A drone's sheet-metal hopper hangs from its legs at four points, and each needs a piece between hopper wall and leg clamp. The wall is 1.2 mm thick, may be drilled, and leans outward by 35.3° from upright; the clamp's level foot faces down, with an M4 thread 32.7 mm out from the line where the wall's outer face reaches the foot's height, and the leg's tube begins 49 mm out. In a 3 g landing the full hopper pulls down with about 60 N at each point; it is used outdoors, stored at up to 60 °C, and 160 are needed a year.

The piece is a bent strip: a shelf under the clamp's foot and a plate down the hopper's wall, 50 mm wide and 6 mm thick. The shelf ends 47 mm out, short of the leg.

Under load the top edge presses on the wall and the wall bolt pulls. I set that bolt 28 mm down the wall, where it takes 60 x 32.7 / 28 = 70 N. A single M5 is ample, and the broad plate spreads the clamping over thin sheet.

The knee has a 10 mm inner radius. Where it runs out into the shelf, 60 N at 24 mm bends the section to about 5 MPa if solid, perhaps twice that with half infill.

PETG keeps its shape at 60 °C. The bracket is printed on its side, so each layer runs round the knee in one piece; printed upright, the shelf could split off between layers.

The part in CadQuery (millimetres):

```python
"""Side bracket. A plate on the hopper's side wall, and a shelf under the leg clamp."""

import math
import cadquery as cq

SIDE = cq.Vector(0, 1, 0)
CLEAR = {2: 2.4, 3: 3.4, 4: 4.5, 5: 5.5}
LEG_SPLAY = 19.3
SKID_X = 316
FOAM_D = 38
SKID_Z = FOAM_D / 2
CLAMP_REACH = 27
HOPPER_RIM, HOPPER_FLOOR = cq.Vector(169, 202, 371), cq.Vector(77, 69, 241)  # a corner of each
SHELF_Z, SHELF_X, SHELF_T, SHELF_W, SHELF_DROP, SHELF_BOLT = 337, 192, 6, 50, 48, 28


def sin(a):
    return math.sin(math.radians(a))


def cos(a):
    return math.cos(math.radians(a))


def tan(a):
    return math.tan(math.radians(a))


def leg_x(z):
    return SKID_X - (z - SKID_Z) * tan(LEG_SPLAY)


HOPPER_RISE = HOPPER_RIM - HOPPER_FLOOR
SIDE_SLOPE = math.degrees(math.atan2(HOPPER_RISE.x, HOPPER_RISE.z))
SHELF_UP = (SHELF_Z - HOPPER_FLOOR.z) / cos(SIDE_SLOPE)
SHELF_ROOT = HOPPER_FLOOR.x + SHELF_UP * sin(SIDE_SLOPE)

# In the XZ plane: down along the side wall, and square out of it
down = cq.Vector(-sin(SIDE_SLOPE), 0, -cos(SIDE_SLOPE))
out = cq.Vector(cos(SIDE_SLOPE), 0, -sin(SIDE_SLOPE))
tip, knee = down * SHELF_DROP, SHELF_T * tan(45 - SIDE_SLOPE / 2)
toe = tip + out * SHELF_T

bracket = (
    cq.Workplane("XZ")
    .polyline([
        (0, 0),
        (tip.x, tip.z),
        (toe.x, toe.z),
        (knee, -SHELF_T),
        (SHELF_X - SHELF_ROOT, -SHELF_T),
        (SHELF_X - SHELF_ROOT, 0),
    ])
    .close()
    .extrude(SHELF_W / 2, both=True)
    .edges(cq.selectors.NearestToPointSelector((knee, 0, -SHELF_T)))
    .fillet(10)
    .edges("<X or <Z")
    .fillet(2.5)
)

wall_hole = (
    cq.Workplane(cq.Plane(origin=down * SHELF_BOLT, xDir=SIDE, normal=out))
    .circle(CLEAR[5] / 2)
    .extrude(SHELF_T)
)
clamp_hole = (
    cq.Workplane("XY")
    .center(leg_x(SHELF_Z) - CLAMP_REACH - SHELF_ROOT, 0)
    .circle(CLEAR[4] / 2)
    .extrude(-SHELF_T)
)

result = bracket.cut(wall_hole).cut(clamp_hole)
```
